- Presses one copper contact bridge onto two terminals with 60 N while the switch is closed, for months at a time, in warm cabinet air.
- The bridge is 14 mm wide and 72 mm long. It touches the terminals from 21 to 36 mm either side of its middle, and the force belongs over those two places.
- The spring works between the bridge's back and the ceiling of a window in a plastic carrier. The window is 14.5 mm wide and 32 mm long, centred on the bridge.
- Height between them: 4.2 mm open, 3.5 mm closed.
- A pip, 3 mm across and 1.2 mm high, stands in the middle of the ceiling to locate the spring.
- Twelve go into each switch, 96,000 a year.

There are only 4.2 mm of height, too little for a useful coil, so this is a bowed leaf. Its crown bears on the carrier and its two feet on the bridge. The feet begin 21 mm either side of the middle, over the contacts, so each contact gets 30 N.

The leaf is 48 mm long, 13 mm wide and 0.6 mm thick. It is drawn at its open height; the arms are formed 4° steeper than that, which gives the preload.

The highest stress is at the 3.2 mm locating hole, where 9.8 mm of width remains. There 30 N x 17 mm = 510 N mm gives 510/(9.8 x 0.6²/6), about 870 MPa. That calls for hard-rolled strip, and 301 stainless reaches it by rolling and needs no plating.

At 96,000 a year a progressive die pierces, forms and parts it from strip as wide as the leaf is long. The bends have an inside radius of 5 mm.

The model, in FreeCAD:

```python
"""Contact spring. Its crown bears on the carrier, its feet on the bridge, over the two contacts."""

import math
import FreeCAD as App
import Part
from FreeCAD import Vector

PLAY = 0.2  # round moulded and stamped pieces
LEAF_WIDE = 13
LEAF_THICK = 0.6
LEAF_BOW = 3.6
LEAF_CROWN, LEAF_SPAN, LEAF_LONG, LEAF_BEND = 9, 42, 48, 5
PIP = 3

low, high = LEAF_THICK / 2, LEAF_BOW + LEAF_THICK / 2
radius = LEAF_BEND + LEAF_THICK / 2
slope = math.atan2(high - low, (LEAF_SPAN - LEAF_CROWN) / 2)
tangent = radius * math.tan(slope / 2)


def side(offset):
    """Edges of one face of the leaf, offset upwards from its middle line."""
    half = []
    for angle in (0, slope / 2, slope):
        half.append((LEAF_CROWN / 2 - tangent + (radius + offset) * math.sin(angle),
                     high - radius + (radius + offset) * math.cos(angle)))
    for angle in (slope, slope / 2, 0):
        half.append((LEAF_SPAN / 2 + tangent - (radius - offset) * math.sin(angle),
                     low + radius - (radius - offset) * math.cos(angle)))
    half.append((LEAF_LONG / 2, low + offset))
    path = [Vector(-LEAF_WIDE / 2, y, z) for y, z in [(-y, z) for y, z in half[::-1]] + half]
    edges = []
    for i in (0, 3, 6, 9):
        edges.append(Part.LineSegment(path[i], path[i + 1]).toShape())
        edges.append(Part.Arc(path[i + 1], path[i + 2], path[i + 3]).toShape())
    edges.append(Part.LineSegment(path[12], path[13]).toShape())
    return edges


def end(y):
    """Edge across the thickness of the leaf at one of its ends."""
    return Part.LineSegment(Vector(-LEAF_WIDE / 2, y, LEAF_THICK), Vector(-LEAF_WIDE / 2, y, 0)).toShape()


top, bottom = side(LEAF_THICK / 2), side(-LEAF_THICK / 2)
profile = Part.Face(Part.Wire(top + [end(LEAF_LONG / 2)] + bottom[::-1] + [end(-LEAF_LONG / 2)]))
leaf = profile.extrude(Vector(LEAF_WIDE, 0, 0))

corners = [e for e in leaf.Edges
           if abs(abs(e.CenterOfMass.x) - LEAF_WIDE / 2) < 0.01
           and abs(abs(e.CenterOfMass.y) - LEAF_LONG / 2) < 0.01]
leaf = leaf.makeFillet(1, corners)
leaf = leaf.cut(Part.makeCylinder((PIP + PLAY) / 2, 2 * high))

result = leaf
Part.show(result)
```
